Links of this kind work in pairs inside a robotic finger and make its tip bend with the knuckle. Positions are for the straight finger, from the knuckle axis, as (to the back, to the tip).
- Lower end: turns on a 2.02 mm pin at (2.8, 7.0), fixed to the palm.
- Upper end: sits fast on a pin with 2.02 mm ends at (−6.5, 38.5), which turns in the fingertip's bone.
- A second pin of that kind, 6.5 mm from the upper one, must tie the pair together.
- Across the finger, each link has the room between 2.0 and 3.4 mm from the middle.
- A return spring, 9.7 mm across, is coiled round the knuckle axis in the same space. The link must clear it while the knuckle bends 90°.
- Tension: 61 N a link under a hooked load.
- Need: 8,000 a year, for left and right hands together.

With 1.4 mm of room, a flat link 1 mm thick is the simple answer. I cut it by laser from 301 spring steel and ream the holes. They lie 32.9 mm apart end to end. The lower one is 2.05 mm and turns. The two upper ones are 2.0 mm and are pressed onto their pins.

A straight link would run into the spring. With the finger shut, the line between the end holes passes 5.7 mm from the knuckle axis, and the coil alone takes 4.85 mm. The link therefore bows away, with a hollow of 5.2 mm radius facing the coil.

The bow is the weakest place. It is 2.6 mm wide and its middle lies about 1.6 mm off the line of pull. 61 N gives 87 MPa in bending and 23 MPa in tension, 110 MPa together, which is low for this steel. Beyond the bow the link is 2.4 mm wide.

CAD program (build123d, mm):

```python
"""Cross link. The origin is the centre of its lower hole, not the knuckle axis; x runs to the upper end, and +y is the side that faces the spring."""

import math
from build123d import *

PROXIMAL = 35
PIN_D = 2
PIN_RUN = PIN_D + 0.05
PIN_TIGHT = PIN_D
LINK_T = 1
LINK_EYE = 2.3
LINK_WAIST = 1.2
STAY_AT = 6.5
STAY_EYE = 1.9
BOW_AT, BOW_R, BOW_W = (5.8, 4.9), 5.2, 2.6  # the cross links bow round the return spring of a shut finger


def polar(r, angle, about=(0, 0)):
    return about[0] + r * math.cos(math.radians(angle)), about[1] + r * math.sin(math.radians(angle))


LINK_ROOT, LINK_TIP = polar(7.5, 68), polar(7.4, 152)  # the crossed link's pins, from the knuckle and from the middle joint


def belt(*discs):
    """The outline drawn tight round discs (centre, radius), taken anticlockwise; a negative radius is a hollow."""
    runs = []
    for (a, ra), (b, rb) in zip(discs, discs[1:] + discs[:1]):
        side = math.degrees(math.atan2(b[1] - a[1], b[0] - a[0]) - math.acos((ra - rb) / math.dist(a, b)))
        runs.append((side, polar(ra, side, a), polar(rb, side, b)))
    edges = []
    for (centre, r), (before, _, start), (after, end, onward) in zip(discs, runs[-1:] + runs, runs):
        turn = (after - before) % 360 - 360 * (r < 0)
        edges += [Edge.make_three_point_arc(start, polar(r, before + turn / 2, centre), end)] if r else []
        edges.append(Edge.make_line(end, onward))
    return Face(Wire(edges))


def flat_link(outline, thick, holes):
    """A link along x; holes are (x, diameter)."""
    with BuildPart() as link:
        extrude(outline, thick)
        for x, d in holes:
            with Locations((x, 0)):
                Hole(d / 2)
    return link.part


def link_tip(length):
    return LINK_TIP[0], length + LINK_TIP[1]


def cross_link_holes(length):
    """For the anchor pin, and for the two shouldered pins that tie a pair of links together."""
    span = math.dist(LINK_ROOT, link_tip(length))
    return [(0, PIN_RUN), (span - STAY_AT, PIN_TIGHT), (span, PIN_TIGHT)]


length = PROXIMAL

holes = cross_link_holes(length)
span = holes[-1][0]
waist, stay = span - 2 * STAY_AT, ((span - STAY_AT, 0), STAY_EYE)

result = flat_link(belt(((0, 0), LINK_EYE), ((BOW_AT[0], BOW_AT[1] - BOW_W), BOW_R), ((waist, -LINK_WAIST), 0), stay, ((span, 0), LINK_EYE),
                      stay, ((waist, LINK_WAIST), 0), (BOW_AT, -BOW_R)), LINK_T, holes)
```
